This part carries the square wiping cloth of a window robot and lets it float. Heights are from the glass, positions from the centre. The cloth's top is at 6 mm; eight tapes of 52 x 16 x 2 mm hold it, two per side, centred 35 mm along and 90 mm out. The chassis has a belly 146 mm square (corner radius 9) that passes through, a skirt 205.6 mm square inside that ends at 10 mm, and corner legs beyond 86 mm in both directions: the skirt's wall carried further down, and inside it a 13 mm sleeve for a probe at (±97, ±97). It guides the part in four 6.3 mm holes at (±93, ±50), upper face at 21 mm, with 8.5 mm springs below. Travel is 1.5 mm down and 2 mm up. Screws at (±95, ±67) need 7 mm access. A rubber seal, its band 2.2 mm wide and 154.8 mm square inside, must stay on against 8 N of lift. The cloth drags with 9 N. 20,000 a year.

The plate must be flat, stiff and light over 208 mm, with many small features on one side, so it is injection moulded in ABS without slides. It is 2 mm thick. A rim inside the skirt and a collar round the opening, both 2.6 mm high, stiffen it.

The tapes sit in 2 mm pockets, so they add nothing to the cloth's height; a 1.4 mm roof over each keeps the wall even. Four posts rise from these roofs to 22.5 mm. A screw on each post has a 9 mm washer head, since an ordinary 5.5 mm head would slip through the 6.3 mm hole; it meets the chassis after 1.5 mm of drop, and the plate's edge meets the skirt after 2 mm of rise.

The seal's 2.2 mm band is pressed into a 1.8 mm groove between the collar and a low rib, and that squeeze holds it. The corners are cut back from the legs, and four 7 mm holes give access to the screws.

CAD program (CadQuery, mm):

```python
"""Pad plate."""

import math
import cadquery as cq

DRAFT = 1
RIB_DRAFT = 0.6
PILOT = 2.2
WELL_BORE = 6.4
LEAD_IN = 0.4  # chamfer of pegs, posts and seats
SHELL_SCREW = (95, 67)
LEG_FROM = 86
BELLY = 146
BELLY_R = 9
RIB = 1.4
PAD_T = 6
PLATE, PLATE_T = 104, 2
PLATE_CUT = 98.5
PLATE_GAP = 0.7
PLATE_DROP = 1.5
RIM_IN, COLLAR, COLLAR_Z = 2.1, 4.6, 10.6  # the rim rises inside the skirt; the collar's seat lies so far outside the belly
SEAL_GROOVE = 1.8  # round the collar; it squeezes the seal's band, which the suction would else draw up and off
STRIP, STRIP_AT, STRIP_ROOF = (52, 16, 2), (35, 90), 1.4  # both halves of the tape, mated
SPRING_Z = PAD_T + STRIP[2] + STRIP_ROOF
GUIDE_POST = (93, 50)
POST_D = 5.6
TOWER_Z = 21


def mirrored(x, y):
    return [(x, y), (-x, y), (-x, -y), (x, -y)]


def rise(run, angle):
    return run * math.tan(math.radians(angle))


def square(half, r):
    return cq.Sketch().rect(2 * half, 2 * half).vertices().fillet(r)


def prism(sketch, z0, z1, draft=DRAFT):
    """The sketch at z0, extruded to z1 and narrowing by the draft."""
    return cq.Workplane("XY", origin=(0, 0, z0)).placeSketch(sketch).extrude(z1 - z0, taper=draft)


def turned(spots, profile):
    """The profile of radii and heights, revolved about each spot."""
    body = cq.Workplane("XZ").polyline(profile).close().revolve(360, (0, 0), (0, 1)).val()
    return cq.Workplane("XY").pushPoints(spots).eachpoint(lambda loc: body.moved(loc))


def peg(spots, d, z0, z1, draft=DRAFT):
    """Round bosses from their root at z0 to their tip at z1, d across at the tip."""
    root = d / 2 + rise(z1 - z0, draft)
    shoulder = d / 2 + rise(LEAD_IN, draft)
    return turned(spots, [(0, z0), (root, z0), (shoulder, z1 - LEAD_IN), (d / 2 - LEAD_IN, z1), (0, z1)])


def bore(spots, d, z0, z1, draft=0):
    """Holes from their mouth at z0 to their floor at z1, d across at the floor."""
    mouth = d / 2 + rise(abs(z1 - z0), draft)
    return turned(spots, [(0, z0), (mouth, z0), (d / 2, z1), (0, z1)])


def pilot(spots, d, z0, z1):
    """Cored holes for thread-forming screws."""
    return bore(spots, d, z0, z1, RIB_DRAFT)


STRIPS = [
    cq.Location((0, 0, 0), (0, 0, 1), 90 * k) * cq.Location((side * STRIP_AT[0], STRIP_AT[1], 0))
    for k in range(4)
    for side in (-1, 1)
]


def belly(more=0):
    return square(BELLY / 2 + more, BELLY_R + more)


def plate_outline(inset=0):
    """Square, with its corners cut back from the legs and the probes."""
    side = PLATE - inset
    end = LEG_FROM - 0.7 - inset
    cut = PLATE_CUT - rise(inset, 22.5)
    points = [
        (x * c - y * s, x * s + y * c)
        for c, s in ((1, 0), (0, 1), (-1, 0), (0, -1))
        for x, y in ((side, end), (cut, end), (end, cut), (end, side))
    ]
    outline = cq.Wire.makePolygon([cq.Vector(x, y, 0) for x, y in points], close=True)
    return cq.Sketch().face(outline).vertices().fillet(2)


def strip_outline(more, outward=0):
    return (
        cq.Sketch()
        .push([place * cq.Location((0, outward / 2, 0)) for place in STRIPS])
        .rect(STRIP[0] + 2 * more, STRIP[1] + 2 * more + outward)
        .reset()
        .vertices()
        .fillet(2 + more / 2)
    )


top = PAD_T + PLATE_T
posts = mirrored(*GUIDE_POST)

plate = prism(plate_outline(RIM_IN), top, COLLAR_Z).cut(prism(plate_outline(RIM_IN + RIB), COLLAR_Z, top))

# groove of the seal: a rib as high as the tape's pockets, and the collar inside it
plate = (
    plate.union(prism(belly(COLLAR + SEAL_GROOVE + RIB), top, SPRING_Z))
    .cut(prism(belly(COLLAR + SEAL_GROOVE), SPRING_Z, top))
    .cut(prism(belly(COLLAR + SEAL_GROOVE + LEAD_IN), SPRING_Z, SPRING_Z - LEAD_IN - 0.1, 45))
    .union(prism(belly(COLLAR), top, COLLAR_Z))
    .cut(prism(belly(COLLAR - RIB), COLLAR_Z, top))
    .union(prism(plate_outline(), top, PAD_T))
    .cut(prism(belly(PLATE_GAP), PAD_T, top))
)

# pockets of the tape, roofed at an even wall
plate = plate.union(prism(strip_outline(0.3 + STRIP_ROOF, 1.4), top, SPRING_Z, 0)).cut(
    prism(strip_outline(0.3), PAD_T, PAD_T + STRIP[2], 0)
)

result = (
    plate.union(peg(posts, POST_D - 0.2, SPRING_Z, TOWER_Z + PLATE_DROP, RIB_DRAFT))
    .cut(pilot(posts, PILOT, TOWER_Z + PLATE_DROP, SPRING_Z + 0.4))
    .cut(bore(mirrored(*SHELL_SCREW), WELL_BORE + 0.6, PAD_T, top))
)
```
